- One of two brackets that hold a folding side shelf on a grill's wall.
- Wall: flat and upright, with two M5 nuts behind it, one above the other, 56 mm apart. Their line and mid-height are the datum.
- Shelf: a 2 mm hook plate at right angles to the wall, its near face 18.3 mm to one side of the datum line. It hangs and swings on two shoulder screws with 8 mm shoulders and M6 threads, 29 mm out from the wall and 21.5 mm above and below mid-height.
- The plate must move freely, so the screws' shoulders have to seat firmly on this part.
- Load with the shelf full: 195 N outward at the upper screw, 195 N inward at the lower, and 57 N down.
- Left and right should be the same part, 60,000 a year.
- Outdoors, on a warm wall.

The pull at the upper screw decides this part. An angle of 2 mm HC260LA steel puts an ear close beside that pull, so it is mainly the foot that bends. The pull acts in the middle of the hook plate, 18.3 + 1 = 19.3 mm from the wall screws. With half of the 80 mm foot at work, less the 5.5 mm hole, the stress is 195 × 19.3 / (34.5 × 2² / 6) = 164 MPa. Plain DC01 has a yield of at least 140, so it would be 17% over, and the foot could bend for good under a full shelf. HC260LA has a yield of at least 260, which is 1.6 times the stress at the same 2 mm. The joint should be load-tested.

The ear's face stands 18 mm from the wall screws, which leaves the hook plate 0.3 mm of play. Its holes are 6.2 mm: they pass the M6 thread but stop the 8 mm shoulder, so the nut clamps the screw and not the plate.

The ear is 40 mm deep, 11 mm past the screws. All holes lie symmetrically about mid-height, so the bracket turned over fits the other side. It comes from a progressive die, with rounded corners, and is powder coated.

The part in FreeCAD (millimetres):

```python
"""Shelf bracket. The ear's outer face stands on x = 0 and the foot runs to +x; turned over, it serves the other side.

The wall is z = 0, y runs up from mid-height, and the line of the wall screws is at x = 18.
"""

import math

import FreeCAD as App
import Part
from FreeCAD import Vector

PLATE = 2  # HC260LA; in DC01 the foot could yield under a full shelf
BEND_R = 1
M5_HOLE = 5.5
PIVOT_SEAT = 6.2
SHELF_OUT = 29
SHELF_PINS = 43
BRACKET_H = 80
BRACKET_SCREW = 18
BRACKET_PITCH = 56
SIDES = (-1, 1)

ear = SHELF_OUT + 11
foot = BRACKET_SCREW + 10


def point(x, z):
    return Vector(x, -BRACKET_H / 2, z)


# Both bend radii share the centre (bend, bend)
bend = BEND_R + PLATE
inner_mid = bend - BEND_R * math.sqrt(0.5)
outer_mid = bend - bend * math.sqrt(0.5)

profile = Part.Wire([
    Part.makeLine(point(bend, 0), point(foot, 0)),
    Part.makeLine(point(foot, 0), point(foot, PLATE)),
    Part.makeLine(point(foot, PLATE), point(bend, PLATE)),
    Part.Arc(point(bend, PLATE), point(inner_mid, inner_mid), point(PLATE, bend)).toShape(),
    Part.makeLine(point(PLATE, bend), point(PLATE, ear)),
    Part.makeLine(point(PLATE, ear), point(0, ear)),
    Part.makeLine(point(0, ear), point(0, bend)),
    Part.Arc(point(0, bend), point(outer_mid, outer_mid), point(bend, 0)).toShape(),
])
bracket = Part.Face(profile).extrude(Vector(0, BRACKET_H, 0))

# Only the four free corners have edges as long as the plate is thick
corners = [e for e in bracket.Edges if abs(e.Length - PLATE) < 1e-6]
bracket = bracket.makeFillet(6, corners)

screw_holes = [
    Part.makeCylinder(M5_HOLE / 2, 4 * PLATE, Vector(BRACKET_SCREW, s * BRACKET_PITCH / 2, -2 * PLATE))
    for s in SIDES
]
pivot_holes = [
    Part.makeCylinder(PIVOT_SEAT / 2, 4 * PLATE, Vector(-2 * PLATE, s * SHELF_PINS / 2, SHELF_OUT), Vector(1, 0, 0))
    for s in SIDES
]

result = bracket.cut(screw_holes + pivot_holes)
Part.show(result)
```
